In a pallet carrier's scissor fork, this link passes the thrust of a ball nut to two tie bars, 27 kN when a full load is picked up and 42 kN at the motor's rated torque, and lets the bars tilt slightly without bending the screw. Measured from the screw's axis, the bars' inner faces lie 40.5 to each side, and each bar is 7.5 thick with a 25 mm hole level with the screw and a 2.5 deep recess for a circlip outside; the nut has a 50 mm body, 40 long ahead of its 12 mm flange, and six 9 mm holes on a 65 circle. The fork's floor lies 32 below the axis, small cable bundles run 34 to each side at 33 above it, and 600 are needed a year.

The bars have to pivot level with the screw, so the block carries a 25 mm trunnion on each side, halfway along its 40 mm length. Block and trunnions are milled from one bar of C45, which avoids a joint in the thrust path.

The nut's flange bears on the block's rear face in the lifting direction, so its six M8 screws only hold it there. The bore is 50, and 15 mm of steel remains beside it.

Each trunnion bears on 5 mm of its bar, inside the circlip's recess. At pick-up that is 13,500/(25 × 5) = 108 MPa, and 168 at rated torque, acceptable for a joint that barely moves.

The block is 60 high and clears the floor by 2. Its upper corners are cut back by 13 × 10, since square ones would come within 3 of the cables' middle.

The part in build123d (millimetres):

```python
"""Nut block. Its z axis is the screw's, and its y axis points up. It rocks on two trunnions level with the screw, so that the ball nut takes no tilt."""

import math
from build123d import *

TIE_U = 40.5
TIE_T = 7.5
END_PLAY = 0.2
RUN_FIT = 0.04
NUT_L = 40
NUT_D = 50
BLOCK_HALF_H = 30
NUT_HOLES = [(32.5 * math.cos(math.radians(a)), 32.5 * math.sin(math.radians(a))) for a in (-45, 0, 45, 135, 180, 225)]  # DIN 69051
TRUNNION_D = 25
RING_RECESS = 2.5
NUT_BLOCK_HALF, TRUNNION_RING_U, TRUNNION_END = TIE_U - RUN_FIT, TIE_U + TIE_T - RING_RECESS, TIE_U + TIE_T + END_PLAY
RINGS = {15: (14.3, 1), 16: (15.2, 1), 18: (17, 1.2), 20: (19, 1.2), 25: (23.9, 1.2), 45: (42.5, 1.75)}  # DIN 471: groove diameter, thickness
LEAD_IN = 0.5


def area(a0, a1, b0, b1, r=0, mode=Mode.ADD):
    """A rectangle of the open sketch, from edge to edge."""
    with Locations(((a0 + a1) / 2, (b0 + b1) / 2)):
        if r:
            RectangleRounded(abs(a1 - a0), abs(b1 - b0), r, mode=mode)
        else:
            Rectangle(abs(a1 - a0), abs(b1 - b0), mode=mode)


def window(a0, a1, b0, b1, r=0):
    area(a0, a1, b0, b1, r, Mode.SUBTRACT)


def outline(points, mode=Mode.ADD):
    """A polygon of the open sketch, whichever way round its corners are listed."""
    turn = sum(a[0] * b[1] - a[1] * b[0] for a, b in zip(points, points[1:] + points[:1]))
    Polygon(*(points if turn > 0 else points[::-1]), align=None, mode=mode)


def both_sides(points):
    return points + [(-a, b) for a, b in points[::-1] if a]


def holes(points, d):
    with Locations(*points):
        Circle(d / 2, mode=Mode.SUBTRACT)


def along(point, way, x_way=None):
    """The place at a point whose z axis points this way; on a level axis, x points up."""
    x_way = x_way or ((1, 0, 0) if abs(way[2]) > 0.9 else (0, 0, 1))
    return Plane(origin=point, x_dir=x_way, z_dir=way).location


def boss(points, way, d, length, mode=Mode.ADD):
    with Locations(*[along(p, way) for p in points]):
        Cylinder(d / 2, length, align=(Align.CENTER, Align.CENTER, Align.MIN), mode=mode)


def drill(points, way, d, depth):
    boss(points, way, d, depth, Mode.SUBTRACT)


def countersink(points, way, d, hole):
    with Locations(*[along(p, way) for p in points]):
        Cone(d / 2, hole / 2, (d - hole) / 2, align=(Align.CENTER, Align.CENTER, Align.MIN), mode=Mode.SUBTRACT)


def steps(start, *lengths, lead=LEAD_IN):
    """A turned contour as (radius, z), from (diameter, z at its end) pairs, with a lead-in at both ends; a bore's lead is negative."""
    points, z = [], start
    for d, end in lengths:
        points += [(d / 2, z), (d / 2, end)]
        z = end
    (r0, z0), (r1, z1) = points[0], points[-1]
    return [(r0 - lead, z0), (r0, z0 + abs(lead)), *points[1:-1], (r1, z1 - abs(lead)), (r1 - lead, z1)]


def ring_groove(shaft, z):
    return RINGS[shaft][0], z, RINGS[shaft][1] + 0.1


def turn(outer, inner=None, grooves=()):
    """Revolves the contours about z in the open part, and sinks the grooves (diameter, z, width)."""
    with BuildSketch(Plane.XZ, mode=Mode.PRIVATE) as half:
        outline(outer + (inner or [(0, outer[0][1]), (0, outer[-1][1])])[::-1])
        for d, z, width in grooves:
            window(d / 2, d / 2 + 5, z, z + width)
    revolve(half.sketch, Axis.Z)


X = (1, 0, 0)
BACK_X = (-1, 0, 0)
DOWN = (0, 0, -1)
NUT_BLOCK_CORNER = [(NUT_BLOCK_HALF, BLOCK_HALF_H - 10), (NUT_BLOCK_HALF - 13, BLOCK_HALF_H)]
TRUNNION_GROOVE = ring_groove(TRUNNION_D, TRUNNION_RING_U)

with BuildPart(mode=Mode.PRIVATE) as trunnion:
    turn(steps(NUT_D / 2 + 5, (TRUNNION_D - RUN_FIT, TRUNNION_END)), None, [TRUNNION_GROOVE])
with BuildPart() as p:
    with BuildSketch():
        outline(both_sides([(NUT_BLOCK_HALF, -BLOCK_HALF_H), *NUT_BLOCK_CORNER]))
        holes([(0, 0)], NUT_D)
    extrude(amount=NUT_L)
    with Locations(*[along((0, 0, NUT_L / 2), way) for way in (X, BACK_X)]):
        add(trunnion.part)
    countersink([(0, 0, NUT_L)], DOWN, NUT_D + 2 * LEAD_IN, NUT_D)
    drill([(x, y, NUT_L) for x, y in NUT_HOLES], DOWN, 8, 17)

result = p.part
```
